- Role: front seat for a stack of disc springs inside a turning shaft. It also keeps the drawbar from rotating in the shaft.
- Shaft: 16.1 mm bore with a flat floor, and an 8.2 mm hole through the floor. Datum: that floor.
- Discs: 16 mm outside, 8.2 mm bore, free length 103.2 mm, 165 N/mm. Their far end stands 103 mm from the datum at rest, where they should push with about 1.0 kN. The push rises to 1.85 kN in use.
- Drawbar: 7.8 mm diameter with two flats 6.5 mm apart. It slides 5 mm through this part.
- Twist from starting and braking: below 0.05 Nm.
- 1,500 pieces yearly.

Thickness sets the springs' force. For 1.0 kN the discs must be squeezed by 6.1 mm, to about 97 mm, which leaves 6 mm for the bush. Each millimetre more would add 165 N.

The opening is a rectangle of 7.9 × 6.6 mm, which gives the drawbar 0.1 mm of play each way, so the bar slides but can't turn. The bush itself needs no key. With 1.0 kN on it, friction on the floor holds about 1,000 × 0.1 × 6 mm = 0.6 Nm, against 0.05.

The outside is 16.05 mm, which centres it in the bore. The front edge has a 0.5 mm chamfer to clear the bore's corner. The rear edge has only 0.2, so the first disc rests close to its rim.

It is turned from 42CrMo4, broached, hardened to 50 HRC against the discs' edges and the sliding flats, and ground.

The model, in FreeCAD:

```python
"""Drawbar bush. The discs press it on its seat; its length sets their pull, and its flats keep the drawbar from turning."""

import FreeCAD as App
import Part
from FreeCAD import Vector

EDGE = 0.5
STACK_BORE = 16.1
DRAWBAR_D = 7.8
FLATS = 6.5
BUSH_L = 6
BUSH_PLAY = 0.1
GUIDE_D = STACK_BORE - 0.05

part = Part.makeCylinder(GUIDE_D / 2, BUSH_L)
part = part.makeChamfer(EDGE, [e for e in part.Edges if e.CenterOfMass.z < 0.01])
part = part.makeChamfer(0.2, [e for e in part.Edges if e.CenterOfMass.z > BUSH_L - 0.01])

length, width = DRAWBAR_D + BUSH_PLAY, FLATS + BUSH_PLAY
part = part.cut(Part.makeBox(length, width, BUSH_L, Vector(-length / 2, -width / 2, 0)))

result = part
Part.show(result)
```
